- The hood encloses the roller brush of a floor-cleaning robot, and everything else on the floating brush deck is fixed to it.
- Datum: the roller's axis, 30 mm above the floor.
- Roller: 64 mm across, 275 mm long. End caps close both ends, 282 mm apart. Each is held by two M4 screws 41 mm from the axis: one to the rear, 25° above level, one to the front, 42° above level.
- Rubber lips, 2 mm thick and 18 mm high, hang 38.25 mm ahead and behind. Their lower edges are 2 mm above the floor in front and on it behind.
- A suction duct joins at the front, in the middle, 20 mm high inside, centred 5 mm above the axis. It draws about 20 l/s.
- Two aluminium hinge links in front and two wheel lugs behind are joined permanently.
- Grit, damp and knocks from floor strips; the deck weighs 10 to 20 N.
- Needed: 250 a year.

Nearly every feature here runs the full length, so one extruded section does the work: 6063-T6, sawn to 282 mm. It also welds to the aluminium links and lugs.

The section is an arch of 38 mm outer radius with a 3 mm wall, which leaves 3 mm round the bristles. It ends 14 mm above the floor. At each lower edge a foot 6.5 mm wide has a groove, 2 mm wide and 6 mm deep, for a lip. The groove is as wide as the lip and doesn't squeeze it, so the lip is glued in. The two feet end at different heights, because the lips do.

Two round ports run along the outside of the arch at the cap screws' places. Their 3.3 mm bores are tapped M4, 14 mm deep, at both ends, so the caps need no brackets. At 41 mm from the axis the threads stay outside the brush chamber.

Only the suction window is milled: 84 x 20 mm, about 1,650 mm². At 20 l/s the air passes it at 12 m/s.

CAD program (build123d, mm):

```python
"""Deck hood. The origin is on the floor, 130 mm ahead of the roller's axis and midway along it; y points to the rear, z up."""

import math
from build123d import *

MAX = (Align.CENTER, Align.CENTER, Align.MAX)


def sin(a):
    return math.sin(math.radians(a))


def cos(a):
    return math.cos(math.radians(a))


WALL = 3  # of the arch
ROLLER = (130, 30)
DECK_X = 141
DECK_R = 38


def outline(*corners, inset=0):
    """A polygon through (x, y) or (x, y, corner radius), set in by so much all round."""
    with BuildSketch() as shape:
        Polygon(*[c[:2] for c in corners], align=None)
        for x, y, radius in (c for c in corners if len(c) > 2):
            fillet(shape.vertices().sort_by_distance((x, y, 0))[0], radius)
        if inset:
            offset(amount=-inset, kind=Kind.INTERSECTION)
    face = shape.face()
    return face if face.normal_at().Z > 0 else -face


def rounded(width, height, radius, at=(0, 0)):
    with BuildSketch() as shape, Locations(at):
        RectangleRounded(width, height, radius)
    return shape.face()


def holes(places, d, depth=None, plane=Plane.XY):
    """Bores at (x, y) of the plane: so deep against its normal, or right through."""
    with Locations(plane), Locations(*places):
        Cylinder(d / 2, depth or 2000, align=MAX if depth else Align.CENTER, mode=Mode.SUBTRACT)


def prism(plane, shape, start, end, mode=Mode.ADD):
    """The shape, drawn on the plane, between two distances from it."""
    with BuildPart() as part:
        with BuildSketch(plane.offset(start)):
            add(shape)
        extrude(amount=end - start)
    add(part.part, mode=mode)


def rear_plane(y):
    """Faces the rear; its x is the robot's -x, its y the height."""
    return Plane((0, y, 0), (-1, 0, 0), (0, 1, 0))


def shifted(points, *origins):
    return [(x + u, y + v) for x, y in origins for u, v in points]


CAP_BOLTS = shifted([(41 * cos(a), 41 * sin(a)) for a in (25, 138)], ROLLER)
MOUTH_Z = 14
PORT_TAP = 14
LIP_T, LIP_H, LIP_GRIP, FOOT_W, FOOT_TOP = 2, 18, 6, 6.5, 22  # a rubber lip, and the grooved foot that holds it
LIPS = ((ROLLER[0] - DECK_R - 0.25, 2), (ROLLER[0] + DECK_R + 0.25, 0))
DUCT_Z, DUCT_WALL = (22.5, 47.5), 2.5


def arch(radius):
    y, z = ROLLER
    return outline((y - radius, MOUTH_Z), (y + radius, MOUTH_Z), (y + radius, z + radius, radius - 0.01), (y - radius, z + radius, radius - 0.01))


def hood_section(solid=False):
    """An arch with two screw ports, on two grooved feet."""
    with BuildSketch() as section:
        add(arch(DECK_R))
        with Locations(*CAP_BOLTS):
            Circle(4.5)
        for y, z in LIPS:
            with Locations((y, FOOT_TOP)):
                Rectangle(FOOT_W, FOOT_TOP - z - LIP_H + LIP_GRIP, align=(Align.CENTER, Align.MAX))
        if not solid:
            add(arch(DECK_R - WALL), mode=Mode.SUBTRACT)
            with Locations(*CAP_BOLTS):
                Circle(1.65, mode=Mode.SUBTRACT)
            with Locations(*LIPS):
                Rectangle(LIP_T, LIP_H, align=(Align.CENTER, Align.MIN), mode=Mode.SUBTRACT)
    return section.face()


def hood_window():
    return rounded(84, DUCT_Z[1] - DUCT_Z[0] - 2 * DUCT_WALL, 6, (0, sum(DUCT_Z) / 2))


with BuildPart() as hood:
    prism(Plane.YZ, hood_section(), -DECK_X, DECK_X)
    prism(rear_plane(0), hood_window(), 0, ROLLER[0], Mode.SUBTRACT)
    for start in (DECK_X, PORT_TAP - DECK_X):
        holes(CAP_BOLTS, 4, PORT_TAP, Plane.YZ.offset(start))

result = hood.part
```
